- Surrounds the impeller of a pool robot, guides its jet upward and keeps fingers out from below and above.
- Datum: tops of two mounting bosses, on the impeller's axis; up is positive.
- Bosses: at 46 mm either side of the axis, for 3.5 mm screws. They stand on a flat roof at -24 mm.
- Impeller: 68 mm across, from 2 to 28 mm, 2,900 rpm, with a screw head 2.4 mm above it.
- Outlet tube in the cover above: starts at 47.3 mm, 71.4 mm bore, 76 mm outside. Four screws hold the cover; they are reached with the filters out.
- Water arrives from three sides between roof and bosses: 20 m³/h. On the fourth, beyond one boss, a foam float 84 mm wide stands on the roof, from 56 mm off the axis.
- Filters stand 54 mm from the axis on two sides, parallel to the line of the bosses.
- A 12 mm probe must not reach the blades.
- Sun and chlorine; removable for cleaning. 20,000 a year.

Duct, inlet grille and outlet grille are one ASA moulding, because all three can be drawn along the impeller's axis. ASA stands the sun that falls into the outlet.

The duct leaves just under 2 mm round the blade tips and ends 0.3 mm below the outlet tube. Twenty bars hang from its base to 0.5 mm over the roof. Their gaps are about 9 mm, so the probe stops there. The bosses block two gaps; the other 18 leave about 3,700 mm², slightly more than the impeller's own disc.

Above the impeller, twelve curved vanes take swirl out of the jet and support a 22 mm hub that covers the screw. The cells between vanes would be too long for finger safety, so a ring at 24 mm radius divides them. The vanes are 10 mm deep, and about 1.9 mm thick at the top and 1.5 mm at the lower edge, for draft. Two tabs with screw holes meet the bosses, so once the cover above is off, two screws release the whole guard.

CAD program (CadQuery, mm):

```python
"""Impeller guard. The duct round the impeller, with curved vanes that take the swirl out of the jet; its bars keep fingers from the inlet while a filter is out."""

import math
import cadquery as cq

WALL = 3
CLEAR = {2.9: 3.2, 3.5: 3.9, 4.2: 4.6}
OUTLET_R = 36
WELL_Z = 243
BOX_Z = (48, 172)
GUARD_Z, GUARD_SCREW_Y, VANES, GUARD_RING_R, GUARD_HUB_R, GUARD_BARS = 196, 46, 12, 24, 11, 20
SIGNS = (1, -1)


def tan(degrees):
    return math.tan(math.radians(degrees))


def polar(radius, degrees):
    return radius * math.cos(math.radians(degrees)), radius * math.sin(math.radians(degrees))


def turned(profile):
    """A profile of (radius, height) or (radius, height, fillet) corners, revolved about Z."""
    points = [corner[:2] for corner in profile]
    sketch = cq.Sketch().polygon(points + points[:1])
    for corner in profile:
        if len(corner) == 3:
            nearest = cq.selectors.NearestToPointSelector((corner[0], corner[1], 0))
            sketch = sketch.reset().vertices(nearest).fillet(corner[2])
    return cq.Workplane("XZ").placeSketch(sketch.reset()).revolve(360, (0, 0, 0), (0, 1, 0))


r, high = OUTLET_R - 0.6, WELL_Z - GUARD_Z


def arc(d):
    return [polar(GUARD_HUB_R - 1.5, -d * 6), polar(23, 17 - d * 2.5), polar(r + 1, 22 - d * 1.6)]


def blade(z, d):
    """The closed outline of a vane at height z."""
    near, far = arc(d), arc(-d)
    return (
        cq.Workplane("XY", origin=(0, 0, z))
        .moveTo(*near[0])
        .threePointArc(near[1], near[2])
        .lineTo(*far[2])
        .threePointArc(far[1], far[0])
        .close()
        .val()
    )


duct = turned([(r + 2, 0), (r + 6, 0), (r + 6, WALL), (r + 3.3, WALL, 1), (r + 2.6, high), (r, high), (r + 0.7, 4, 8)])

lug_in, lug_out = r + 4, GUARD_SCREW_Y + 6
lugs = (
    cq.Workplane("XY")
    .pushPoints([(0, s * (lug_in + lug_out) / 2) for s in SIGNS])
    .rect(12, lug_out - lug_in)
    .extrude(WALL)
    .edges("|Z")
    .fillet(2)
)

# the bars narrow toward their free ends
bar_end = BOX_Z[1] + 0.5 - GUARD_Z
narrowing = 2 * abs(bar_end) * tan(0.53)
bar = (
    cq.Workplane("XY", origin=(r + 3.95, 0, 0))
    .rect(3.7, 3.2)
    .workplane(offset=bar_end)
    .rect(3.7 - narrowing, 3.2 - narrowing)
    .loft(ruled=True)
)

ring = turned([(GUARD_RING_R - 0.9, high), (GUARD_RING_R + 0.9, high), (GUARD_RING_R + 0.7, high - 8), (GUARD_RING_R - 0.7, high - 8)])

vane = cq.Workplane(obj=cq.Solid.makeLoft([blade(high, 0.95), blade(high - 10, 0.75)], True))

hub = turned([
    (0, high + 4),
    (GUARD_HUB_R, high + 3.6, 3),
    (GUARD_HUB_R + 0.1, high),
    (GUARD_HUB_R - 0.1, high - 11),
    (GUARD_HUB_R - 2.2, high - 11),
    (GUARD_HUB_R - 2.4, high + 1.4),
    (0, high + 1.6),
])

guard = duct.union(lugs)
for k in range(GUARD_BARS):
    guard = guard.union(bar.rotate((0, 0, 0), (0, 0, 1), (180 + 360 * k) / GUARD_BARS))
guard = guard.union(ring)
for k in range(VANES):
    guard = guard.union(vane.rotate((0, 0, 0), (0, 0, 1), 360 * k / VANES))
guard = guard.union(hub)

screw_holes = (
    cq.Workplane("XY", origin=(0, 0, -1))
    .pushPoints([(0, s * GUARD_SCREW_Y) for s in SIGNS])
    .circle(CLEAR[3.5] / 2)
    .extrude(5)
)

result = guard.cut(screw_holes)
```
